A small lubricant pump, 2.4 kg when full, rides on the carriage of a robot track and needs something to hang on. Put z = 0 on the carriage's top face and y = 0 on the pump's flat back. The pump has two M6 threads in its back at x = ±36, z = 180, and fills the space from y = 0 to y = -98, between z = 160 and z = 380. Its hose leaves downward, so the space below it stays open. The carriage has two M8 threads at x = ±25, y = 45. Starts and stops reach 6 m/s² along y, but the worst load is a fitter who steadies himself on the top of the tank with 150 N. Oily dust settles on everything. We build 60 a year.

The fitter's hand decides the thickness. 150 N at 380 mm makes 57 N m at the foot of the stand, while the pump's own inertia is only 2.4 × 6 = 14 N. The sheet is 110 wide, and 92 of that is left between and beside the two M8 holes. There 5 mm gives a section modulus of 383 mm³ and 149 MPa. With 3 mm it would be 413 MPa, and S235 would yield.

One bend is enough. The upright stands against the pump's back and reaches z = 215, 35 mm above the M6 holes. The foot runs away from the pump to y = 70, so both M8 screws can be reached from above with the pump in place, and nothing stands under the hose.

The holes are 6.6 and 9, which leaves a little play to line up the pump. The blank is laser-cut, folded on the brake and powder coated.

The model, in FreeCAD:

```python
"""Pump stand."""

import math
import FreeCAD as App
import Part
from FreeCAD import Vector

PUMP_FEET, PUMP_SCREWS = [(-25, 45), (25, 45)], [(-36, 180), (36, 180)]

t, length = 5, 110
depth, height = 70, 215


# Sheet of one thickness, bent at an inside radius of one thickness.
bend = 2 * t  # outside radius, and both coordinates of the bend's centre


def corner(radius):
    """Middle of the bend's arc."""
    m = bend - radius * math.sqrt(0.5)
    return Vector(-length / 2, m, m)


points = [Vector(-length / 2, y, z) for y, z in [
    (bend, 0), (0, bend), (0, height), (t, height),
    (t, bend), (bend, t), (depth, t), (depth, 0),
]]
edges = [
    Part.Arc(points[0], corner(bend), points[1]).toShape(),
    Part.makeLine(points[1], points[2]),
    Part.makeLine(points[2], points[3]),
    Part.makeLine(points[3], points[4]),
    Part.Arc(points[4], corner(t), points[5]).toShape(),
    Part.makeLine(points[5], points[6]),
    Part.makeLine(points[6], points[7]),
    Part.makeLine(points[7], points[0]),
]
sheet = Part.Face(Part.Wire(edges)).extrude(Vector(length, 0, 0))

holes = [Part.makeCylinder(9 / 2, t + 2, Vector(x, y, -1)) for x, y in PUMP_FEET]
holes += [Part.makeCylinder(6.6 / 2, t + 2, Vector(x, -1, z), Vector(0, 1, 0)) for x, z in PUMP_SCREWS]

result = sheet.cut(holes)
Part.show(result)
```
